A small one: the end plate that clamps the knee together. It lies on the flat outer face of an aluminium cheek, round a plain 17 mm bore. A steel pin fills the bore but stops 0.5 below the face, and has an M8 thread in its end.

Your part must carry the screw's clamping force, about 20 kN, from the screw to the cheek without dishing into the bore or marking the aluminium. The cheek's face is 52 mm across; behind it the cheek is hollowed to a 3 mm floor round a 26 mm hub. It is on the inner side of the leg, in plain sight, and the other leg passes close by, so nothing should stick out that needn't. It turns with the shin and sees no other load. Indoor use, 80 a year.

With the other leg passing close, the screw should end flush, so I use a countersunk M8. Its head is nearly 18 mm across and about 5 high, which asks for a thick washer: 6 mm, with a countersink 18.1 mm wide at its mouth and a 9 mm hole below.

At 36 mm across it bears on the ring outside the 17 mm bore. That is 791 mm², or 25 MPa at 20 kN. The cheek is hollowed behind all but its 26 mm hub; if the hub takes the whole force, it sees 66 MPa, which still leaves no mark.

It is turned from 7075 in two chuckings and anodised, to match the pieces round it. The exposed edge is bevelled by 2 mm.

The model, in FreeCAD:

```python
"""Knee washer."""

import FreeCAD as App
import Part
from FreeCAD import Vector

CLEARANCE = {2: 2.2, 2.2: 2.6, 2.5: 2.9, 2.9: 3.4, 3: 3.4, 4: 4.5, 5: 5.5, 6: 6.6, 8: 9}
KNEE_WASHER = (36, 6)
KNEE_BOLT_M = 8
KNEE_BOLT_SINK = 0.1

d, t = KNEE_WASHER
hole, mouth = CLEARANCE[KNEE_BOLT_M], 2.24 * KNEE_BOLT_M + 2 * KNEE_BOLT_SINK
countersink = (mouth - hole) / 2

washer = Part.makeCylinder(d / 2, t)
washer = washer.makeChamfer(2, [e for e in washer.Edges if e.CenterOfMass.z > t - 0.01])
washer = washer.cut(Part.makeCylinder(hole / 2, t))
washer = washer.cut(Part.makeCone(hole / 2, mouth / 2, countersink, Vector(0, 0, t - countersink)))

result = washer
Part.show(result)
```
